Fuel line from pump to burner in an oil-fired heater.

- Datum: mouth of the burner's inlet union, which points straight up.
- The pump's outlet union also points straight up. Its mouth is 155 mm behind the datum and 119 mm lower, in the same upright plane.
- Both unions are compression type for 6 mm pipe, with sockets 8 mm deep.
- A blower's round casing hangs over the burner's inlet, its underside 51 mm above the datum.
- Diesel at 9 bar, 5.4 L/h, pulsing 50 times a second.
- It must come off for service without moving pump or burner.
- 1,000 a year.

Both unions face up, so the natural shape is an upside-down U with parallel legs. Undo two nuts, lift it a little over 8 mm, and both ends leave their sockets together.

Soft copper, 6 x 1 mm, suits compression unions and bends easily. At 9 bar its wall carries about 0.9 x 4 / 2 = 1.8 MPa, so strength isn't the issue. The 4 mm bore passes 5.4 L/h at 0.12 m/s.

The crossing's centre line lies 32 mm above the burner's union. That leaves 17 mm of straight pipe between the union and the first bend, so the olive grips round pipe. It also leaves 16 mm under the blower, enough for the lift. Both bends have a 15 mm radius, 2.5 times the pipe's diameter, and lie in one plane, so one bending tool makes them.

CAD program (OpenSCAD, mm):

```openscad
// Delivery pipe. Heights count from the floor under the heater: the datum,
// the mouth of the burner's union, lies at (0, 0, 676). +y points back, +z up.

$fn = 96;

DECK = 382;
DRUM_Z = 652;
OIL_D = 6;
OIL_WALL = 1;
OIL_BEND = 15;
SOCKET = 8;
PUMP_Y = 155;
PUMP_H = 175;
ELBOW_H = 24;
DELIVERY = [
    [0, 0, DRUM_Z + ELBOW_H - SOCKET],
    [0, 0, 708],
    [0, PUMP_Y, 708],
    [0, PUMP_Y, DECK + PUMP_H - SOCKET]
];

start_z = DELIVERY[0][2];
top_z = DELIVERY[1][2];
end_z = DELIVERY[3][2];

// Stations of a bend about [y, z]: [y, z, heading], heading from +z towards +y
function bend(y, z, radius, from) = [
    for (i = [0 : $fn / 4])
        let (a = from + 360 * i / $fn)
        [y - radius * cos(a), z + radius * sin(a), a]
];

// Circle of radius r square to the path at station s
function ring(s, r) = [
    for (j = [0 : $fn - 1])
        let (t = 360 * j / $fn)
        [r * cos(t), s[0] + r * sin(t) * cos(s[2]), s[1] - r * sin(t) * sin(s[2])]
];

path = concat(
    [[0, start_z, 0]],
    bend(OIL_BEND, top_z - OIL_BEND, OIL_BEND, 0),
    bend(PUMP_Y - OIL_BEND, top_z - OIL_BEND, OIL_BEND, 90),
    [[PUMP_Y, end_z, 180]]
);

module pipe(path, d, wall) {
    // Out along the outer skin, back along the bore
    rings = concat(
        [for (s = path) ring(s, d / 2)],
        [for (i = [len(path) - 1 : -1 : 0]) ring(path[i], d / 2 - wall)]
    );
    n = len(rings);

    polyhedron(
        points = [for (r = rings) for (p = r) p],
        faces = [
            for (i = [0 : n - 1]) for (j = [0 : $fn - 1])
                let (i2 = (i + 1) % n, j2 = (j + 1) % $fn)
                [i * $fn + j, i2 * $fn + j, i2 * $fn + j2, i * $fn + j2]
        ],
        convexity = 6
    );
}

pipe(path, OIL_D, OIL_WALL);
```
